- Stops spilt samples and room light from passing between a reader's housing and the cuvette well under it.
- Datum: the point where the cuvette's axis meets the well's flat rim. The rim slopes at 20°; x runs across it and s up the slope, mm.
- The rim's face is about 67 x 77 inside and 81 x 92 outside (x by s), centred on the datum to within 0.5. Its outer corners have a radius of about 8. The part is bonded to it.
- The housing's underside lies parallel, 2.7 above the rim. Its opening is about 62 x 74, centred at s 1.
- The housing comes down from straight above, so it meets the slope at an angle, and is lifted off again for service.
- Users swab the well with 70% ethanol; swabs should not catch on the seal.
- 15 to 30 °C outside, slightly warmer at the well.
- Yearly need: 600.

Housing and well are separate parts whose gap will vary a little, so the seal needs to give. I cut it from 4 mm black closed-cell EPDM foam sheet: open-cell foam would soak up spills and let them through, and EPDM withstands 70% ethanol. Closing to 2.7 mm squeezes it by 1.3 / 4, about a third, and soft foam also puts up with the slight sideways slide as the housing comes down on the slope.

The frame is 80 x 91 mm, longer up the slope because the rim is. Its sides are 5.5 mm wide all round, which is enough to handle and bond without stretching, and fits within the rim's 7 mm face. Only the outer corners don't: drawn with a 4 mm radius, they hang up to 1.2 mm over the rim's rounder ones. Over 5 mm of foam still rests on the rim there, so the seal holds, but the die should have a radius of 8 mm at these corners, which keeps them on the rim.

The window is 69 x 80 mm. Its edge is about 1 mm back from the well's inner edge and 2 to 3.5 mm back from the housing's opening, so a swab passes over plastic and doesn't drag on foam.

All the edges are plain cuts in flat sheet, so a steel-rule die is the only tool it needs.

The model, in build123d:

```python
"""Well gasket."""

from build123d import *

ADD = Mode.ADD
CUT = Mode.SUBTRACT


def grown(box, by): return box[0] - by, box[1] + by, box[2] - by, box[3] + by


def centred(size): return -size[0] / 2, size[0] / 2, -size[1] / 2, size[1] / 2


GASKET_T = 4
WELL_GASKET = (80, 91)
WELL_GASKET_WEB = 5.5


def block(x0, x1, y0, y1, z0, z1, mode=ADD, r=0, taper=0, plane=Plane.XY):
    """A rectangle drawn at z0 and extruded to z1."""
    with BuildSketch(plane.offset(z0)) as plan:
        with Locations(((x0 + x1) / 2, (y0 + y1) / 2)):
            RectangleRounded(x1 - x0, y1 - y0, r) if r else Rectangle(x1 - x0, y1 - y0)
    extrude(plan.sketch, z1 - z0, taper=taper, mode=mode)


outline = centred(WELL_GASKET)
t = GASKET_T
windows = [grown(centred(WELL_GASKET), -WELL_GASKET_WEB)]

with BuildPart() as sheet:
    block(*outline, 0, t, r=4)
    for window in windows:
        block(*window, 0, t, CUT, r=2)

result = sheet.part
```
